In front of a susceptor lift's finned heat sink, one part must cover the driver, carry its board and cool two TO-220 packages. Take the lower left standoff as x = y = 0 in front view, with depth from the sink's base, in mm: M2.5 standoffs end at depth 43.9 at (0, 0) and (0, 43) and at depth 18 at (108, 0) and (108, 43), while the upright fins are 16.2 high. The 54.8 × 55 board hangs on 5 mm spacers at x 14.5 and 59, y 0 and 43; its 20 × 17 supply plug points forward at (21.3, 13.8), a harness plug enters from above, and the packages' insulated backs face right at x 64.3, with screw holes at depth 25.1, y 12.5 and 33.5; air reaches 60 °C, the cleanroom allows no flaking, and the yearly number is 300.

The standoffs end at two depths, so I bend the cover with a step: a deep half over the board and a shallow half that clears the fins by 1.8 mm. The two packages screw flat against the inside of the step, and the sheet carries their heat away.

It is 1.2 mm 5052-H32, laser cut and bent four times at one thickness inside radius, then tumbled and black anodised, which doesn't flake. All the bends run upright, so top and bottom stay open. Air can rise along the fins, and the harness plug goes in from above. A 41 mm high opening at the foot of the step lets air through there too.

At 66.3 mm high, the cover reaches past the board at both edges. A lip of 7 mm stiffens each end. The supply plug passes a 21 × 20.4 mm window, with 0.5 mm of room on each side and 1.7 mm above and below.

The model, in CadQuery:

```python
"""Cover.

X runs forward, Y to the right and Z up. The brief's zero point, at the lower left standoff
on the front of the sink's base, is (21.4, 13, 150.5) here.
"""

import cadquery as cq

CLEAR = {2.5: 2.9, 3: 3.4, 4: 4.5, 5: 5.5}
DRIVER_Y = 67
DRIVER_W = 120.6
DRIVER_ENDS = (DRIVER_Y - DRIVER_W / 2, DRIVER_Y + DRIVER_W / 2)
COVER_T, COVER_X, COVER_LOW_X, COVER_STEP, COVER_LIP, COVER_Z = 1.2, 66.5, 40.6, 78.5, 7, (136.3, 202.6)
COVER_ROWS = (150.5, 193.5)
LONG_POSTS = [(DRIVER_Y - 54, z) for z in COVER_ROWS]
SHORT_POSTS = [(DRIVER_Y + 54, z) for z in COVER_ROWS]
PLUG, PLUG_CUT = (34.3, 164.3), (21, 20.4)
VENT_X, VENT_Y, VENT_Z = (COVER_LOW_X - COVER_T, 42), (COVER_STEP - COVER_T, 85.5), (153, 194)
BOARD_T = 1.6
BOARD_GAP = 5
BOARD_X = COVER_X - COVER_T - BOARD_GAP - BOARD_T
BOARD_SCREWS = [(y, z) for y in (27.5, 72) for z in COVER_ROWS]
POWER_Z, POWER_REACH = (163, 184), 12.2  # two TO-220 packages stand on the board and cool on the cover's step
POWER_X = BOARD_X - POWER_REACH


def block(xs, ys, zs):
    size = [b - a for a, b in (xs, ys, zs)]
    return cq.Workplane("XY").box(*size, centered=False).translate((xs[0], ys[0], zs[0]))


def round_bends(body, corners, radius):
    """Round the upright edges that stand at the corners."""
    z = sum(COVER_Z) / 2
    edges = [body.edges("|Z").edges(cq.selectors.NearestToPointSelector((x, y, z))).val() for x, y in corners]
    return body.newObject(edges).fillet(radius)


# the two sides of the sheet, each from the long end to the short end
FRONT = [
    (COVER_X - COVER_LIP, DRIVER_ENDS[0]),
    (COVER_X, DRIVER_ENDS[0]),
    (COVER_X, COVER_STEP),
    (COVER_LOW_X, COVER_STEP),
    (COVER_LOW_X, DRIVER_ENDS[1]),
    (COVER_LOW_X - COVER_LIP, DRIVER_ENDS[1]),
]
BACK = [
    (COVER_X - COVER_LIP, DRIVER_ENDS[0] + COVER_T),
    (COVER_X - COVER_T, DRIVER_ENDS[0] + COVER_T),
    (COVER_X - COVER_T, COVER_STEP - COVER_T),
    (COVER_LOW_X - COVER_T, COVER_STEP - COVER_T),
    (COVER_LOW_X - COVER_T, DRIVER_ENDS[1] - COVER_T),
    (COVER_LOW_X - COVER_LIP, DRIVER_ENDS[1] - COVER_T),
]

cover = (
    cq.Workplane("XY", origin=(0, 0, COVER_Z[0]))
    .polyline(FRONT + BACK[::-1])
    .close()
    .extrude(COVER_Z[1] - COVER_Z[0])
)
# the inside radius is one thickness
cover = round_bends(cover, [FRONT[1], FRONT[2], BACK[3], FRONT[4]], 2 * COVER_T)
cover = round_bends(cover, [BACK[1], BACK[2], FRONT[3], BACK[4]], COVER_T)

long_face = cq.Workplane("YZ", origin=(COVER_X, 0, 0))
low_face = cq.Workplane("YZ", origin=(COVER_LOW_X, 0, 0))
step_face = cq.Workplane("XZ", origin=(0, COVER_STEP, 0))

cover = (
    cover
    .cut(long_face.pushPoints(LONG_POSTS + BOARD_SCREWS).circle(CLEAR[2.5] / 2).extrude(-COVER_T))
    .cut(low_face.pushPoints(SHORT_POSTS).circle(CLEAR[2.5] / 2).extrude(-COVER_T))
    .cut(step_face.pushPoints([(POWER_X, z) for z in POWER_Z]).circle(CLEAR[2.5] / 2).extrude(COVER_T))
    .cut(long_face.center(*PLUG).rect(*PLUG_CUT).extrude(-COVER_T))
    .cut(block(VENT_X, VENT_Y, VENT_Z))
)

result = cover
```
